On a wafer chuck's spindle, one threaded part must clamp an aluminium cone and the inner rings of a bearing pair against a shoulder, with about 3 kN. It also supports the middle of the plastic wafer pad above.

Datum is the cone's top face. The recess there is 25 mm across and 5 mm deep, with a 12 mm bore in its floor. The spindle comes up through that bore with an M10 x 0.75 thread and ends 0.7 mm below the datum. An O-ring, 4 mm bore and 3 mm cord, lies on the spindle's end and seals to the pad; it must not be pinched. The pad spans cone and nut, so a step between them would tilt or bend it: allow 0.01 mm.

The joint is bedded at 9 N m, slackened and set at 6 N m, from above. It turns at up to 120 rpm in a clean room. 400 a year.

Clamping from below and carrying a flat pad on top makes parallel faces the main demand. I turn the nut from 303 bar, cutting the thread and clamping face in one chucking. The top is then ground parallel to that face, to sit flush with the cone within 0.01 mm.

It is 24 mm across and 5 mm high, filling the recess with 0.5 mm round it. At 6 N m, 6 / (0.2 x 0.010) gives 3 kN. The face bears on about 280 mm² of aluminium, so the pressure is about 11 MPa.

There is no room for a socket round the outside, so four 3.1 mm holes on a 17 mm circle take a pin spanner. The thread opens to 12 mm over the top millimetre, which clears the O-ring's 10 mm outside diameter. The finished nut is passivated.

The part in CadQuery (millimetres):

```python
"""Lock nut. It clamps the cone, both inner rings and their spacer on the spindle's shoulder, and bears the middle of the pad.

z = 0 is its clamping face, 5 mm below the cone's top face; z points up to the pad.
"""

import cadquery as cq

LEAD_IN = 0.3

NUT_D = 24
NUT_H = 5
NUT_THREAD = 10

result = (
    cq.Workplane("XY")
    .circle(NUT_D / 2)
    .extrude(NUT_H)
    .edges("%CIRCLE")
    .chamfer(LEAD_IN)
    .faces(">Z")
    .workplane()
    .hole(NUT_THREAD)
    .faces("<Z")
    .edges(cq.selectors.RadiusNthSelector(0))
    .chamfer(LEAD_IN)
    .faces(">Z")
    .edges(cq.selectors.RadiusNthSelector(0))
    .chamfer(1)  # the wide mouth clears the O-ring
    # pin spanner
    .faces(">Z")
    .workplane(origin=(0, 0, NUT_H))
    .polarArray(17 / 2, 45, 360, 4)
    .hole(3.1)
)
```
